The front bumper of a hospital cart is a straight bar across the chassis. Its two ends meet door frames and bed legs first, and each needs a rounded end piece that can be changed when it is worn.

- The bar is 90 mm deep and 28 mm high, with its upper long edges rounded by 6 mm. The end piece carries that surface on.
- From each end face a tongue stands out 18 mm. It is 70 mm wide, in the middle of the depth, and reaches from the bar's underside to 22 mm up. Its corners are square.
- An M4 thread enters the tongue from the rear, 9 mm out from the end face and 14 mm up, at both ends of the cart.
- The cart weighs 126 kg and moves at walking pace.
- 200 a year, with one spare part number if possible.

I make it as a cap that slips over the tongue, so the tongue takes a blow from ahead and the bar's end face one from the side, and the screw takes neither, if it is fitted so: press the cap back until its front wall meets the tongue, and turn the screw only until its head touches. Tightened hard, it would draw the rear wall onto the tongue, leave 0.3 mm of play in front, and take the first of every blow from ahead. As it isn't clamped, it needs a nylon patch on its thread. The cap stands out 26 mm. That leaves 7.7 mm of solid material beyond the tongue, where most hits land, and its inner rim bears on the bar's end face. Vertical corners are rounded by 9 mm, upper edges by 6 mm to meet the bar.

The pocket has 0.15 mm of play a side and 0.3 mm at end and top. Its inner corners must be square like the tongue's, which a milling cutter can't leave. Sintering PA12 powder gives them directly, needs no mould for 200 pieces, and the nylon is tough. Smoothing and paint close the surface for cleaning. The pocket is masked, as paint of 0.1 mm a wall would take 0.2 of its 0.3 mm of play across. Sintering can also miss this width by 0.3 mm, so each cap is tried on a tongue, and a tight pocket is filed.

The thread is always at the rear, so the cap needs its hole on one side at the right end and on the other at the left. I put a counterbored hole in both sides, and one part fits both ends.

The model, in CadQuery:

```python
"""End buffer. Slips over the bumper's tongue, along x; the screw may come from either side."""

import cadquery as cq

SIDES = (1, -1)  # the cap's two sides, +y and -y
RIGHT = (1, 0, 0)
BEAM_W = 90
BEAM_HALF = 247
BUMPER_T, BUMPER_R, BUFFER_HALF, TONGUE = 28, 6, 273, (18, 70, 16)
CLEAR = {2.9: 3.2, 3: 3.4, 3.5: 3.9, 4: 4.5, 4.2: 4.6, 5: 5.5, 6: 6.6, 8: 9, 10: 11, 12: 13, 16: 17}

reach, width, high = TONGUE

part = (
    cq.Workplane("XY")
    .box(BUFFER_HALF - BEAM_HALF, BEAM_W, BUMPER_T, centered=(False, True, False))
    .edges("|Z and >X")
    .fillet(9)
    .faces(">Z")
    .edges("not <X")
    .fillet(BUMPER_R)
)

pocket = cq.Workplane("XY").box(
    reach + 0.3, width + 0.3, BUMPER_T / 2 + high / 2 + 0.3, centered=(False, True, False)
)
part = part.cut(pocket)

for s in SIDES:
    side = cq.Plane(origin=(9, s * BEAM_W / 2, BUMPER_T / 2), xDir=RIGHT, normal=(0, s, 0))
    part = (
        part.copyWorkplane(cq.Workplane(side))
        .pushPoints([(0, 0)])
        .cboreHole(CLEAR[4], 8, 4.5, depth=4.5 + 6)
    )

result = part
```
